Inside a sealed motor chamber, a lithium pack of 19 x 56 x 70 mm and 145 g stands on end on a bulkhead and has to be held still, with a control board carried above it. Seen from the pack's middle, three screw bosses 8 mm above the bulkhead lie at (14, 29), (14, -29) and (-15, 0) mm; the board's underside is 82 mm above the bulkhead, with screws at (5, 11.5) and (5, -11.5) mm, and a 5 N push button works on it from above at (17, 0) mm; all these screws are ST2.9 x 9.5; a motor of 36 mm diameter has its axis at (32, 0) mm. The chamber's round wall has its axis at (19.5, 0) mm, and an inner radius of 39.5 mm at the bulkhead and 38.7 mm at 75 mm above it. The pack's lead leaves its top near (0, 22) mm and ends in a plug of 11.9 x 10.5 mm, which must pass through; the air may reach 45 °C, and 30,000 are made a year.

A hood over the pack does both jobs. It leaves 0.7 mm round the cells at its mouth, for their scatter, but its draft of 0.5° narrows this to 0.16 mm at the pack's top. A pack over 19.3 x 56.3 mm would wedge there, so 19 x 56 mm must be ordered as the pack's largest size, sleeve included. The hood ends 2 mm above the cells, where a 3 mm foam pad is squeezed and keeps the pack on the bulkhead. The wall is about 1.5 mm, which leaves some 2 mm to the motor, and 0.6 mm between the hood's corners and the chamber's wall.

Three ears take the screws. On the end wall stand two posts, 8.4 mm high, for the board's screws, and a rib 16 mm long that backs the board on the button's side, so that a press bends it less.

The plug is on the pack's lead before assembly, so the end has a hole of 12.6 x 11.2 mm with rounded corners.

The material is polycarbonate of a V0 grade: it touches lithium cells in a closed space, so it mustn't feed a fire. All features face along one axis, and the mould needs no slides.

The part in build123d (millimetres):

```python
"""Battery cover. The origin is on the motor's axis, 19 mm above the bulkhead; the pack's middle is at x = -32."""

from math import atan2, degrees, radians, sin, tan
from build123d import *

DRAFT = 0.6
CORNER = 1
PILOT_D = 2.4
CLEAR_D = 3.2
BOSS_D = 6.4
BULKHEAD_REAR = -19
PACK, PACK_X = (19, 56, 70), -32  # three 18650 cells side by side
FOAM_SQUEEZED = 2
PACK_EAR_Z = -11
PACK_SCREWS = ((-18, 29), (-18, -29), (-47, 0))
PLUG_HOLE, PLUG_HOLE_Y = (12.6, 11.2, 1), 20.5  # width, length, corner: it passes the pack's plug, a JST VHR-3N, with its latch
BOARD_Z = 63
BOARD_SCREW = (-27, 11.5)
CUT = Mode.SUBTRACT


def slope(length, draft=DRAFT):
    return abs(length) * tan(radians(draft))


def outline(*corners, closed=True):
    """A wire through corners (x, y), or (x, y, radius) where the corner is rounded."""
    points, runs = [Vector(*c[:2]) for c in corners], []
    for k, (corner, p) in enumerate(zip(corners, points)):
        if len(corner) < 3:
            runs.append([p])
            continue
        a, b = (points[k - 1] - p).normalized(), (points[(k + 1) % len(points)] - p).normalized()
        half, r = radians(a.get_angle(b)) / 2, corner[2]
        runs.append([p + a * (r / tan(half)), p + (a + b).normalized() * (r / sin(half) - r), p + b * (r / tan(half))])
    edges = []
    for run, following in zip(runs, runs[1:] + (runs[:1] if closed else [])):
        edges += [Edge.make_three_point_arc(*run)] if len(run) == 3 else []
        edges.append(Edge.make_line(run[-1], following[0]))
    return Wire(edges)


def oblong(x0, x1, y0, y1, r=0):
    return Face(outline(*[(x, y, r) if r else (x, y) for x, y in ((x0, y0), (x1, y0), (x1, y1), (x0, y1))]))


def turned(*profile, angle=360):
    """A profile of (radius, z) turned about Z."""
    return Solid.revolve(Plane.XZ * Face(outline(*profile)), angle, Axis.Z)


def post(d, z0, z1, draft=DRAFT):
    """Round, d across at z0, narrowing toward z1."""
    return turned((0, z0), (d / 2, z0), (d / 2 - slope(z1 - z0, draft), z1), (0, z1))


def raised(face, z0, z1, draft=DRAFT):
    """A face of the XY plane, at z0, narrowing toward z1."""
    solid = Solid.extrude(Pos(0, 0, z0) * face, (0, 0, z1 - z0))
    sides = [f for f in solid.faces() if f.bounding_box().size.Z > 0.01]
    return solid.draft(sides, Plane((0, 0, z0), z_dir=(0, 0, z1 - z0)), draft) if draft else solid


def level(edges, z):
    """Those that lie at that height."""
    return [e for e in edges if abs(e.bounding_box().min.Z - z) + abs(e.bounding_box().max.Z - z) < 0.01]


def round_edges(solid, z, r):
    """Rounds the edges of the face at that height."""
    return solid.fillet(r, level(solid.edges(), z))


def spots(points):
    return Locations(*[tuple(p) for p in points])


def pack_plan(grow=0):
    return oblong(-PACK[0] / 2 - grow, PACK[0] / 2 + grow, -PACK[1] / 2 - grow, PACK[1] / 2 + grow, PACK[0] / 2 - 0.5 + grow)


PACK_END = BULKHEAD_REAR + PACK[2]
BOARD_SCREWS = [(BOARD_SCREW[0], side * BOARD_SCREW[1]) for side in (-1, 1)]

end = PACK_END + FOAM_SQUEEZED
width, length, corner = PLUG_HOLE
with BuildPart() as cover:
    add(Pos(PACK_X, 0) * raised(pack_plan(2.15), PACK_EAR_Z, end + 1.6, 0.5))
    for x, y in PACK_SCREWS:
        toward = Vector(PACK_X - x, -y / 3)
        add(Pos(x, y) * Rot(0, 0, degrees(atan2(toward.Y, toward.X))) * raised(oblong(-3.6, 7, -3.6, 3.6, 3), PACK_EAR_Z, PACK_EAR_Z + 2, 0))
    add(Pos(PACK_X, 0) * round_edges(raised(pack_plan(0.7), PACK_EAR_Z, end, 0.5), end, CORNER), mode=CUT)
    with spots(PACK_SCREWS):
        add(post(CLEAR_D, PACK_EAR_Z, PACK_EAR_Z + 2, 0), mode=CUT)
    add(raised(oblong(PACK_X + 8.6, PACK_X + 10.2, -8, 8), end + 1.6, BOARD_Z))  # backs the board beside the button
    with spots(BOARD_SCREWS):
        add(post(BOSS_D - 0.4, end + 1.6, BOARD_Z))
        add(post(PILOT_D + 0.1, BOARD_Z, end + 1.4, 0), mode=CUT)
    add(Pos(PACK_X, PLUG_HOLE_Y) * raised(oblong(-width / 2, width / 2, -length / 2, length / 2, corner), end - CORNER, end + 1.6, 0), mode=CUT)  # the pack's plug passes through

result = cover.part
```
